A hand-held tube, up to 20 mm across, is pressed into this piece with up to 15 N to start a laboratory mixer, which then swings it round a 3.5 mm circle at up to 3,500 rpm. It sits for good on a zinc head with a flat flange, 55 x 50 mm and 5 mm thick. On the flange stands a ring 2 mm high, 24 mm across outside and 21 inside at its top, and four holes on a 17 mm circle widen from 2.6 mm at the top to 4.7 at the underside. It gets wet and is wiped with ethanol.

The tube has to be gripped without a clamp, so the cup is a soft elastomer. It is moulded straight over the zinc head, because glue would be shaken and wetted all its life. The rubber runs into the four holes, and since they widen downward it cannot pull out. It also closes round the ring, which takes the sideways drag.

The outside is an octagon, 28.5 mm across its flats and 15 mm high. The hollow is 12.5 mm deep, with a 24 mm mouth that narrows to 22 and then to 21 mm, so a 20 mm tube enters easily. Below that, a cone runs down to an 8 mm flat and centres smaller tubes with flat ends wider than 8 mm. Round or pointed ends stand on the flat itself and are only loosely centred: a round-ended 16 mm tube can stand 2 mm off the middle before the cone stops it, and a pointed one more. Until then, only the friction of the rubber under the pressed tube carries them round, and in a wet cup they can slip. The cup swings just 1.75 mm to each side of its middle, so a slipping tube could stand still and stay unmixed. The flat must therefore shrink from 8 to 2 mm across, with the cone drawn down to it from the same upper edge. The cone then rises at 20°, and a round-ended 16 mm tube rests on it all round instead of on the flat, as 8 x tan 10° = 1.4 mm is more than the flat's radius of 1 mm. A pointed tip can then stand at most 1 mm off the middle. At least 2.5 mm of rubber stays under the tip, so the tube never strikes the zinc.

CAD program (build123d, mm):

```python
"""Cup."""

import math
from build123d import *

HEIGHT = 114
LOCK = 45
SQUARE = 30
NOSE_R = 3
STEM_BORE = 24
MOUNT_Z = 93.5
LIP_Z = 3
SQUARE_T = 2.5
TRAY_H = 13.5
TRAY_Z = HEIGHT - TRAY_H
STEM_L = TRAY_Z - MOUNT_Z - LIP_Z
FLANGE = (55, 50)
FLANGE_T = 5
CUP_D = 28.5
CUP_H = 15
CUP_KEYS, FLANGE_DRAFT = 17, 0.5  # circle of four holes that key the rubber; rise of the flange's underside
UP, DOWN = (Align.CENTER, Align.CENTER, Align.MIN), (Align.CENTER, Align.CENTER, Align.MAX)


def tan(degrees):
    return math.tan(math.radians(degrees))


def boss(d, length, slope=1, mode=Mode.ADD):
    """A drafted round that is d across at z = 0 and widens toward z = length."""
    ends = (d / 2, d / 2 + abs(length) * tan(slope))
    Cone(*(ends if length > 0 else ends[::-1]), abs(length), align=UP if length > 0 else DOWN, mode=mode)


def lock_foot():
    """Stem and square foot by which the zinc head is held; they hang from z = 0, the underside of its flange"""
    with BuildPart() as foot:
        with Locations((0, 0, -STEM_L)):
            boss(SQUARE - 0.2, STEM_L, 0.6)
        with BuildSketch(Plane.XY.offset(-STEM_L)):
            RectangleRounded(SQUARE, SQUARE, NOSE_R, rotation=LOCK)
        extrude(amount=-SQUARE_T)
        boss(STEM_BORE, -STEM_L - SQUARE_T, 2.3, mode=Mode.SUBTRACT)
    return foot.part


def make_cup_head():
    with BuildPart() as head:
        with BuildSketch():
            RectangleRounded(*FLANGE, 18)
        extrude(amount=FLANGE_T, taper=2)
        fillet(head.edges().group_by(Axis.Z)[-1], 1.5)
        with BuildSketch(Plane.XZ):  # draft for the slides under the flange
            Polygon((SQUARE / 2, 0), (SQUARE, 0), (SQUARE, FLANGE_DRAFT), align=None)
        revolve(mode=Mode.SUBTRACT)
        add(lock_foot())
        with Locations((0, 0, FLANGE_T + 2)):  # a ring and four tapered holes key the rubber
            boss(CUP_D - 4.5, -2, 5)
            boss(CUP_D - 7.5, -2, -5, mode=Mode.SUBTRACT)
        with Locations((0, 0, FLANGE_T)), PolarLocations(CUP_KEYS / 2, 4, 45):
            boss(2.6, -FLANGE_T, 12, mode=Mode.SUBTRACT)
    return head.part


with BuildPart() as cup:
    with BuildSketch(Plane.XY.offset(FLANGE_T)) as outline:
        RegularPolygon(CUP_D / 2, 8, major_radius=False, rotation=22.5)
        fillet(outline.vertices(), 3)
    extrude(amount=CUP_H, taper=1.5)
    Cylinder(STEM_BORE / 2, FLANGE_T, align=UP)
    with BuildSketch(Plane.XZ):
        top = FLANGE_T + CUP_H
        Polygon((0, top), (0, FLANGE_T + 2.5), (4, FLANGE_T + 2.5), (10.5, FLANGE_T + 6), (11, top - 1), (12, top), align=None)
    revolve(mode=Mode.SUBTRACT)
    add(make_cup_head(), mode=Mode.SUBTRACT)

result = cup.part
```
